A machine travels along a floor duct and drags an energy chain beside it. The chain's upper run glides on its lower run and must not slip off sideways. On one side the duct holds it; design the piece that holds it on the other.

Measure outward from the duct's wall and up from the floor of the cable tray.
- Chain: from 5 to 59 out. Lower run 0 to 35 up, upper run 38.5 to 73.5 up.
- A bar on the machine passes over at 76.5 up.
- A beam passes from 105 out, and the machine's end plates from 75 out, both 58.5 up.
- Under the tray floor are cross-bars every 625 along the track, each tapped M8 at 85 out.

The track comes in lengths of 2,500, which is also what our press brake takes. The air is full of cotton fly. We need 1,800 a year.

The piece is a low fence along the chain, with a foot to screw down. I bend it as an L from 1.5 mm galvanised sheet, which needs no paint, 2,498 long, 2 less than a length of track.

The upright's face stands 60.5 from the duct, which leaves the chain 1.5 of play on this side. It is 68.5 high: that covers 30 of the upper run's 35 and stays 8 below the passing bar. Its back, 62 out, clears the machine's end plates by 13.

The foot points away from the chain, so neither the foot's edge nor a screw head lies in the chain's path. It ends 100 out, short of the beam. Four 9 mm holes at 625 pitch, 85 out, meet the tapped bars through the tray, so the same screws hold both. The first and last hole lie 311.5 from the ends, so joints fall midway between bars.

The joints need care. At the full 2,500 the pieces would meet with no gap, and one that came out long would butt against the next; at 2,498 they leave 2. The upright's ends also face the chain, and the holes let two neighbours stand up to 1 out of line. So the end edges on the chain's side are rounded by 1, as deep as that step. File them on the flat blank, right across: the same side of the sheet becomes the foot's underside, where the rounding does no harm. Set the faces flush against a straightedge before the screws are tightened.

CAD program (build123d, mm):

```python
"""Chain guide. With the duct's wall it forms the trough in which the energy chain glides on itself.

x = 0 is the duct's middle: the face of its wall lies at x = -200, and outward is -x. z = 0 is the tray's floor.
"""

from math import radians, sin, tan
from build123d import *

CLEAR = {3: 3.4, 5: 5.5, 6: 6.6, 8: 9, 10: 11, 12: 13.5, 16: 17.5, 20: 22, 22: 22.5}  # ISO 273; the last is the hole for 22 mm panel fittings
SECTION = 2500
SLEEPER_PITCH = 625
SLEEPER_T = 10
GUIDE_SCREW_YS = [SLEEPER_PITCH * (k - 1.5) for k in range(4)]
TRAY_T = 1.5
TRAY_SCREW_XS = (-405, -285)
TRAY_Z = SLEEPER_T + TRAY_T
LINK_X = -232
LINK_SIZE = (54, 35)
LINK_PLAY = 1.5
GUIDE_TOP = 80
GUIDE_L = SECTION - 2  # leaves a gap at each joint
END_ROUND = 1  # as deep as the step that the screw holes allow between neighbours
X, Y, Z = Vector(1, 0, 0), Vector(0, 1, 0), Vector(0, 0, 1)
CUT = Mode.SUBTRACT


def corner_arc(before, corner, after, r):
    """Start, middle and end of the arc that rounds a corner."""
    a, b = (before - corner).normalized(), (after - corner).normalized()
    half = radians(a.get_angle(b)) / 2
    return corner + a * (r / tan(half)), corner + (a + b).normalized() * (r / sin(half) - r), corner + b * (r / tan(half))


def outline(corners):
    """A sketch through corners (u, v) or (u, v, radius)."""
    points = [Vector(*c[:2]) for c in corners]
    runs = [corner_arc(points[k - 1], points[k], points[(k + 1) % len(points)], c[2]) if any(c[2:]) else (points[k],) for k, c in enumerate(corners)]
    edges = []
    for run, following in zip(runs, runs[1:] + runs[:1]):
        if len(run) == 3:
            edges.append(Edge.make_three_point_arc(*run))
        edges.append(Edge.make_line(run[-1], following[0]))
    return Face(Wire(edges))


def folded(line, t):
    """Section of a sheet that lies to the left of a line; a bend's inner radius is t, or the corner's third figure."""
    points = [Vector(*c[:2]) for c in line]
    ways = [(b - a).normalized() for a, b in zip(points, points[1:])]
    near, far = [], []
    for k, point in enumerate(points):
        a, b = ways[max(k - 1, 0)], ways[min(k, len(ways) - 1)]
        other = point + Z.cross(a + b) * (t / (1 + a.dot(b)))
        inner, turn = (line[k][2:] or (t,))[0], a.cross(b).Z
        near.append((point.X, point.Y, 0 if a is b else inner + t * (turn > 0)))
        far.append((other.X, other.Y, 0 if a is b else inner + t * (turn < 0)))
    return near + far[::-1]


def across(axis, at):
    """The sketch plane square to an axis, and that axis: "x" has (y, z), "y" has (x, z) and "z" has (x, y)."""
    return {"x": (Plane.YZ.offset(at), X), "y": (Plane.XZ.offset(-at), Y), "z": (Plane.XY.offset(at), Z)}[axis]


def prism(axis, corners, start, end, mode=Mode.ADD):
    plane, way = across(axis, start)
    extrude(plane * outline(corners), amount=end - start, dir=way, mode=mode)


def boss(axis, d, start, end, spots=((0, 0),), mode=Mode.ADD):
    plane, way = across(axis, start)
    extrude([plane * Pos(*spot) * Face(Wire.make_circle(d / 2)) for spot in spots], amount=end - start, dir=way, mode=mode)


def holes(axis, d, start, end, spots=((0, 0),)):
    boss(axis, d, start, end, spots, CUT)


wall = LINK_X - LINK_SIZE[0] / 2 - LINK_PLAY
with BuildPart() as p:
    prism("y", folded([(TRAY_SCREW_XS[1] - 15, 0), (wall, 0), (wall, GUIDE_TOP - TRAY_Z)], TRAY_T), -GUIDE_L / 2, GUIDE_L / 2)
    fillet(p.edges().filter_by(Axis.Z).group_by(Axis.X)[-1], END_ROUND)  # runs on round the bend and under the foot
    holes("z", CLEAR[8], 0, TRAY_T, [(TRAY_SCREW_XS[1], y) for y in GUIDE_SCREW_YS])

result = p.part
```
